Please design a bar that holds a bare platinum wire, 0.2 mm thick, in the buffer of an electrophoresis cell. The wire feeds gels 316 mm wide, so it should run along most of that width.

One design serves three places. Two bars stand on the lower tank's floor, 20 mm either side of its centreline, between end walls 298 mm apart. The third stands on the upper tank's floor, between end blocks 308 mm apart. All are centred lengthwise. The buffer is 19 mm deep in the lower tank and about 26 mm in the upper one, and the wire must stay well under it.

The wire is laced by hand and pulls only lightly. It carries up to 100 mA at up to 600 V and gives off gas. The bar lives in TBE buffer at 4 to 50 °C and is rinsed with mild detergent and deionised water. At three per cell we use 900 a year.

At 296 mm long, the bar fits the tighter lower tank with 1 mm to spare at each end, so the same piece also goes into the upper one. It is routed and drilled from clear cast acrylic, which insulates, stands the buffer and can be cemented to either floor. The section is 8 mm high and 6 mm thick, and it stands on the 6 mm edge.

The wire is stitched through eight 1.5 mm holes, wide enough to thread 0.2 mm wire by hand. They lie 3 mm above the floor, which puts the wire 16 mm under the lower buffer and about 23 mm under the upper.

Pairs at 138 and 144 mm from the middle anchor the ends, so the lacing spans 288 of the gel's 316 mm. Pairs at 44 and 50 mm hold the wire on the way and divide it into three free lengths of 88 mm. Between the holes it lies along the bar's face, open to the buffer.

The model, in FreeCAD:

```python
"""Electrode bar, drawn lying on its side: its height runs along Y, and the edge that stands on the floor is at Y = -4."""

import FreeCAD as App
import Part
from FreeCAD import Vector

BAR_L = 296
BAR_H = 8
BAR_T = 6
LACE_D, LACE_Z, LACE_X, STITCH_X = 1.5, 3, (138, 144), (44, 50)
holes = [(s * x, LACE_Z - BAR_H / 2, LACE_D) for s in (-1, 1) for x in LACE_X + STITCH_X]

bar = Part.makeBox(BAR_L, BAR_H, BAR_T, Vector(-BAR_L / 2, -BAR_H / 2, 0))
drills = [Part.makeCylinder(d / 2, BAR_T + 2, Vector(x, y, -1)) for x, y, d in holes]

result = bar.cut(drills)
Part.show(result)
```
